Four of these tie an upright air tank to a concrete floor, 90 degrees apart. With 3,000 tanks a year, that is 12,000 pieces.

Measure from the tank's axis and the floor. The tank stands on a steel ring with a 225 mm outside radius, a 5 mm wall and its lower edge at 12 mm. The ring offers a land 94 mm wide for each foot, up to 150 mm high. The anchor is 5/8 in or M16 with a 50 mm washer, and its centre may lie anywhere from 254 to 280 mm from the axis. A socket must reach it from above.

Pipe forces tip the tank. The worst foot then presses on the floor with 4.1 kN at its outer end, and the worst anchor pulls with 1.4 kN. The floor is often wet.

The foot has to reach out from the ring and stay stiff under a load at its tip. A channel does this: a flat pad on the floor and two upright cheeks against the ring. It is 80 mm wide, so the 94 mm land leaves 7 mm a side for welds.

The cheeks are 82 mm high at the ring and slope to 38 mm at the toe. The 4.1 kN acts 88 mm out, giving 361 N m. Two welds 70 mm high with a 3.5 mm throat take it at about 63 MPa.

The slot is 20 x 46 mm and covers every anchor position. The pad runs on to 310 mm, which supports the washer at the outermost one. A 1.4 kN pull bends the 5 mm S235 pad to about 144 MPa.

At 12,000 a year a progressive die pays. It pierces, notches, bends and parts the strip. The 6 mm inside bend radius exceeds the thickness, and the slot stays 19 mm from the bends.

The part in CadQuery (millimetres):

```python
"""Foot. A channel with sloping cheeks; the origin is on the tank's axis."""

from math import sqrt
import cadquery as cq

WALL = 5  # thickness of the foot, the same as the ring's
SKIRT_R = 225
FOOT_W, FOOT_REACH = 80, 310
FOOT_H, TOE_H, FOOT_LAND = 82, 38, 12
FOOT_BEND_R, CORNER_R = 6, 5
FOOT_ROOT = sqrt(SKIRT_R**2 - (FOOT_W / 2 - WALL) ** 2)  # where the cheeks meet the ring, whose outside radius is SKIRT_R
ANCHOR_W, ANCHOR_CIRCLES = 20, (508, 560)  # a slot for 5/8 in or M16 anchors on a 20 to 22 in circle

channel = (
    cq.Workplane("YZ")
    .center(0, FOOT_H)
    .sketch()
    .rect(FOOT_W - 2 * WALL, 2 * (FOOT_H - WALL))
    .vertices()
    .fillet(FOOT_BEND_R)
    .finalize()
    .extrude(FOOT_REACH)
)

slot = (
    cq.Workplane("XY")
    .center(sum(ANCHOR_CIRCLES) / 4, 0)
    .slot2D((ANCHOR_CIRCLES[1] - ANCHOR_CIRCLES[0]) / 2 + ANCHOR_W, ANCHOR_W)
    .extrude(WALL)
)

foot = (
    cq.Workplane("XZ")
    .polyline([(FOOT_ROOT, 0), (FOOT_REACH, 0), (FOOT_REACH, TOE_H),
               (FOOT_ROOT + FOOT_LAND, FOOT_H), (FOOT_ROOT, FOOT_H)])
    .close()
    .extrude(FOOT_W / 2, both=True)
    .edges("|Y and (not <Z) and (not <X)")
    .fillet(CORNER_R)
    .edges("|X and <Z")
    .fillet(FOOT_BEND_R + WALL)
    .cut(channel)
    .cut(slot)
)

result = foot
```
